On a six-legged robot this part hangs from the upright swing shaft and houses the leg's horizontal lift joint; three left-hand ones are needed a year. Taking the middle of the lift axis as datum, the swing shaft's flange (12 mm pilot, four M4 on a 22 mm circle, the first 57° from outward toward the motor) sits 20 mm above and 30 mm inboard, the lift shaft runs in two flanged 10 x 19 x 5 bearings with centres 37 mm apart, and a 32 mm gear motor (16 mm boss, four M3 on 26 mm) lies parallel, 27.2 mm inboard, its 15.7 mm pinion ending in an 8 mm bush and driving a 41.9 mm wheel. A 4 x 40 mm stop pin stands 13.5 mm outboard, an angle sensor's bracket takes two M3 screws 16 mm outboard and 9.5 mm either side, and the joint sees 12 N m at peak, outdoors among grit.

Two bearings, a motor and a flange on three sides of one small space suggest a square tube: 40 x 40 x 3 mm in 6061, milled from four sides. Its opposite walls become the fork's ears, so both bearing seats lie in line.

The side walls stop 14.5 mm short of the lift axis. There the wheel is 15.1 mm high to either side, inside the walls' 17 mm, so it slides in from the open end. The ears are 28 mm wide.

The motor sits on a spot face 0.3 mm deep, cut square to the bores because raw tube isn't true enough for gears. Its 16.03 mm pilot hole lets the pinion through. Four 6.5 mm holes in the opposite wall admit the motor's screws and the driver.

A 26 mm square window under the swing flange gives access to its M4 screws. The stop pin is pressed into one ear and slips into the other, so both bear its load.

The part in CadQuery (millimetres):

```python
"""Left hip bracket, drawn lying down: from the middle of the lift axis, x points outboard, z along the axis to the motor, and -y up."""

import math
import cadquery as cq

HIP_LINK = 30
RANGES = {"swing": (-33, 57), "lift": (-60, 75), "knee": (10, 144)}  # the lift motors of a pair would meet at a swing of -38
SWING_MIDDLE = sum(RANGES["swing"]) / 2
CLEAR = {3: 3.4, 4: 4.5}
HEAD_WAY = {3: 6.5, 4: 7.5}
LEAD_IN = 0.3
BOX, BOX_WALL = 40, 3
OUTSIDE = BOX / 2
SPOT_FACE_D, SPOT_FACE = 33, 0.3  # the motors' seats are cut square to the bores
MOTOR_FACE = OUTSIDE - SPOT_FACE
EAR_END, EAR_WIDTH, EAR_CORNER, EAR_BLEND = 20, 28, 6, 4
SPUR_ROOT = 14.5
HIP_BACK = 45
HIP_WINDOW, WINDOW_CORNER = 26, 4
JOINT_BEARING_OUTSIDE = 19
JOINT_SEAT = JOINT_BEARING_OUTSIDE - 0.005
FLANGE_PCD = 22
PILOT_D = 12
STOP_PIN_HOLE = 3.98
STOP_PIN_SLIP = 4.02
SPUR_MODULE = 0.8
PINION_TEETH = 17
WHEEL_TEETH = 51
SPUR_CENTRES = SPUR_MODULE * (PINION_TEETH + WHEEL_TEETH) / 2
STOP_RADIUS = 13.5
MOTOR_BOSS_D = 16
MOTOR_PCD = 26
REGISTER_PLAY = 0.03
MOTOR_SEAT = MOTOR_BOSS_D + REGISTER_PLAY
BRACKET_SCREWS = ((16, -9.5), (16, 9.5))
STEM_BUSH_D = 8


def polar(radius, degrees):
    return radius * math.cos(math.radians(degrees)), radius * math.sin(math.radians(degrees))


def bolt_circle(pcd, turn=0):
    return [polar(pcd / 2, turn + angle) for angle in (45, 135, 225, 315)]


def top(x=0, z=OUTSIDE):
    """Workplane on the motor's side, facing out."""
    return cq.Workplane("XY", origin=(x, 0, z))


def bottom(x=0):
    """Workplane on the side away from the motor, facing out."""
    return cq.Workplane(cq.Plane(origin=(x, 0, -OUTSIDE), xDir=(1, 0, 0), normal=(0, 0, -1)))


def seat(body, plane, d):
    """A bore through the wall below the workplane, with its lead-in."""
    return body.copyWorkplane(plane).cskHole(d, d + 2 * LEAD_IN, 90, depth=BOX_WALL)


def fork(back, root):
    """Square tube, cut back to two ears that carry the joint's bearings."""
    tube = (
        cq.Workplane("YZ", origin=(-back, 0, 0))
        .rect(BOX, BOX)
        .rect(BOX - 2 * BOX_WALL, BOX - 2 * BOX_WALL)
        .extrude(back + EAR_END)
    )
    ear = EAR_WIDTH / 2
    plan = (
        cq.Workplane("XY", origin=(0, 0, -BOX))
        .polyline([
            (-back, -OUTSIDE), (-root, -OUTSIDE), (-root, -ear), (EAR_END, -ear),
            (EAR_END, ear), (-root, ear), (-root, OUTSIDE), (-back, OUTSIDE),
        ])
        .close()
        .extrude(2 * BOX)
        .edges(cq.selectors.BoxSelector((-root - 1, -ear - 1, -1), (-root + 1, ear + 1, 1)))
        .fillet(EAR_BLEND)
        .edges("|Z and >X")
        .fillet(EAR_CORNER)
    )
    body = tube.intersect(plan)
    body = seat(body, top(), JOINT_SEAT)
    body = seat(body, bottom(), JOINT_SEAT)
    return body.copyWorkplane(top()).pushPoints(BRACKET_SCREWS).hole(3, BOX_WALL)


def spur_fork(back):
    housing = fork(back, SPUR_ROOT)
    housing = housing.copyWorkplane(top(-SPUR_CENTRES)).hole(SPOT_FACE_D, SPOT_FACE)
    housing = seat(housing, top(-SPUR_CENTRES, MOTOR_FACE), MOTOR_SEAT)
    housing = seat(housing, bottom(-SPUR_CENTRES), STEM_BUSH_D)
    return (
        housing
        .copyWorkplane(top(-SPUR_CENTRES))
        .pushPoints(bolt_circle(MOTOR_PCD))
        .hole(CLEAR[3], BOX_WALL)
        .copyWorkplane(bottom(-SPUR_CENTRES))
        .pushPoints(bolt_circle(MOTOR_PCD))
        .hole(HEAD_WAY[3], BOX_WALL)  # the motor's screws go in through these
        .copyWorkplane(bottom(STOP_RADIUS))
        .hole(STOP_PIN_HOLE, BOX_WALL)
        .copyWorkplane(top(STOP_RADIUS))
        .hole(STOP_PIN_SLIP, BOX_WALL)
    )


def make_left_hip_bracket():
    flange = cq.Workplane("XZ", origin=(-HIP_LINK, -OUTSIDE, 0))
    bracket = seat(spur_fork(HIP_BACK), flange, PILOT_D)
    bracket = (
        bracket
        .copyWorkplane(flange)
        .pushPoints(bolt_circle(FLANGE_PCD, SWING_MIDDLE))
        .hole(CLEAR[4], BOX_WALL)
    )
    window = (
        cq.Workplane("XZ", origin=(-HIP_LINK, 0, 0))
        .rect(HIP_WINDOW, HIP_WINDOW)
        .extrude(-OUTSIDE)
        .edges("|Y")
        .fillet(WINDOW_CORNER)
    )
    return bracket.cut(window)  # for the flange's screws


result = make_left_hip_bracket()
```
